- Catches oil flung off the shaft just inside a motor bearing and gives it back to the bearing's felt.
- Datum: the bearing hub's inner face. "In" is into the hub, "out" toward the rotor.
- Hub bore 35.0 mm, 6 mm deep, ending at a step 0.5 mm wide.
- Felt ring, 34 mm outside, from 3 to 11 mm in.
- Flinging washer on the shaft, 20 mm diameter, from 1 to 2.5 mm in. It is already on the rotor when the hub, with this part in it, slides over.
- At one end of the motor a 21 mm fan hub stops 5 mm out, with an 18.2 mm neck going on inward.
- At the other end a 46 mm disc stops 7 mm out.
- Must stay put for ten years, warm and oily.
- Two per motor: 3,000,000 a year.

The oil leaves the washer's rim, so I need a wall all round that rim and a lip in front of it. A shallow cup drawn from 0.6 mm DC01 steel gives both in one piece, cheaply at three million a year, and is stiff enough to hold by a press fit.

It is 35.09 mm outside, a 0.09 mm interference in the bore, and its rim stops on the step, so the depth needs no gauge. At 10 mm tall it stands 4 mm out of the hub, 1 mm short of the fan's hub. Inside, the rim laps the felt by 3 mm, and caught oil soaks straight back.

The hole is 21 mm. The 20 mm washer has to pass through it at assembly, and any larger hole would only let more oil out. The corner has a 4 mm outside radius, easy to draw in this sheet, and it also leads the oil round toward the felt.

The part in CadQuery (millimetres):

```python
"""Oil cup. z = 0 is the outer face of its lip, 4 mm out of the hub's inner face; +z points into the hub."""

import cadquery as cq

VERY_TIGHT = 0.09
CUP_D = 35
CUP_H = 10
CUP_T = 0.6
CUP_R = 4
CUP_HOLE = 21

CUP_OUT = (CUP_D + VERY_TIGHT) / 2
height = CUP_H
radius = CUP_R
hole = CUP_HOLE

r = CUP_OUT

result = (
    cq.Workplane("XZ")
    .moveTo(hole / 2, 0)
    .lineTo(r - radius, 0)
    .tangentArcPoint((r, radius), relative=False)
    .lineTo(r, height)
    .lineTo(r - CUP_T, height)
    .lineTo(r - CUP_T, radius)
    .tangentArcPoint((r - radius, CUP_T), relative=False)
    .lineTo(hole / 2, CUP_T)
    .close()
    .revolve(360, (0, 0, 0), (0, 1, 0))
)
```
